Two depth cameras look out of the front of a mobile robot, and this bracket sets their direction. It mounts on a flat vertical plate with two M4 threads, 18 mm above and below the centre. From that centre, the middle of each upright camera's back lies 72.6 mm to the side and 23.4 mm in front of the plate, turned 28 degrees so that the cameras look across each other; each has two M3 threads 45 mm apart, measures 90 x 25 mm and weighs 72 g, and its 4 mm lead leaves the back 38 mm above the centre. It works indoors behind a hatch, and 500 are needed a year.

What matters here is the angle between the cameras; the load is only 144 g. One folded piece fixes both directions relative to each other, where two separate brackets would each add an error. I cut it from 2 mm 5052 aluminium by laser and fold it twice.

A flat web, 64 mm wide, lies on the plate. From its edges two wings rise at 28 degrees and reach the cameras' backs at the given distance. Each wing runs 9 mm past the line of the camera's screws.

The bracket is 63 mm high, 9 mm beyond the screws at each end. That leaves 4.5 mm between its upper edge and the leads, so they pass over it without a notch.

The cameras are screwed on from behind first. The two M4 holes lie on the web's middle line, where a driver reaches them between the cameras.

CAD program (CadQuery, mm):

```python
"""Camera bracket."""

import math
import cadquery as cq

LENGTH = 1350
RIM_W = 23
BODY_X = LENGTH / 2 - RIM_W
STEP = 23
FACE_X = BODY_X - STEP
CAMERA_Y = 59
CAMERA_DEPTH = 14
CAMERA_TURN = 28
CAMERA_BACK = 29
CAMERA_SCREW_PITCH = 45
TUB_X = 556
DRAWER_T = 2
DRAWER_PLATE_T = 6
BAY_GASKET_GAP = 4
DRAWER_FRONT = TUB_X + BAY_GASKET_GAP
CAMERA_BRACKET_PITCH = 36
CLEAR = {3: 3.4, 4: 4.5, 5: 5.5, 8: 9, 10: 11}
SIDES = (-1, 1)


def tan(degrees):
    return math.tan(math.radians(degrees))


CAMERA_BRACKET_SCREWS = [(0, s * CAMERA_BRACKET_PITCH / 2) for s in SIDES]
CAMERA_SEAT_X = CAMERA_Y + CAMERA_BACK * math.sin(math.radians(CAMERA_TURN))
CAMERA_WING_RISE = FACE_X - CAMERA_DEPTH - CAMERA_BACK * math.cos(math.radians(CAMERA_TURN)) - DRAWER_FRONT - DRAWER_PLATE_T
CAMERA_WEB_X = CAMERA_SEAT_X - DRAWER_T * tan(CAMERA_TURN / 2) - (CAMERA_WING_RISE - DRAWER_T) / tan(CAMERA_TURN)


def make_camera_bracket():
    """Its web lies in xy on the vertical plate, with y up and z toward the hatch; two wings carry the cameras."""
    t, turn, half = DRAWER_T, math.radians(CAMERA_TURN), CAMERA_SCREW_PITCH / 2 + 9
    leg = (CAMERA_SEAT_X - CAMERA_WEB_X - t * math.sin(turn)) / math.cos(turn)
    r = t  # inner bend radius

    def on(rho, angle):
        """Point of the bend at radius rho, in xz."""
        return (CAMERA_WEB_X + rho * math.sin(angle), r + t - rho * math.cos(angle))

    reach_x, reach_z = (leg + 9) * math.cos(turn), (leg + 9) * math.sin(turn)
    outer, inner = on(r + t, turn), on(r, turn)

    # half of the web with one wing
    side = (
        cq.Workplane("XZ")
        .moveTo(0, 0)
        .lineTo(CAMERA_WEB_X, 0)
        .threePointArc(on(r + t, turn / 2), outer)
        .lineTo(outer[0] + reach_x, outer[1] + reach_z)
        .lineTo(inner[0] + reach_x, inner[1] + reach_z)
        .lineTo(*inner)
        .threePointArc(on(r, turn / 2), (CAMERA_WEB_X, t))
        .lineTo(0, t)
        .close()
        .extrude(half, both=True)
    )

    # camera screws, square to the wing
    wing = cq.Plane(
        origin=(CAMERA_SEAT_X, 0, CAMERA_WING_RISE),
        xDir=(0, 1, 0),
        normal=(-math.sin(turn), 0, math.cos(turn)),
    )
    screws = (
        cq.Workplane(wing)
        .pushPoints([(e * CAMERA_SCREW_PITCH / 2, 0) for e in SIDES])
        .circle(CLEAR[3] / 2)
        .extrude(2 * t, both=True)
    )
    side = side.cut(screws)

    bracket = side.union(side.mirror("YZ"))
    web_holes = (
        cq.Workplane("XY")
        .workplane(offset=-t)
        .pushPoints(CAMERA_BRACKET_SCREWS)
        .circle(CLEAR[4] / 2)
        .extrude(3 * t)
    )
    return bracket.cut(web_holes)


result = make_camera_bracket()
```
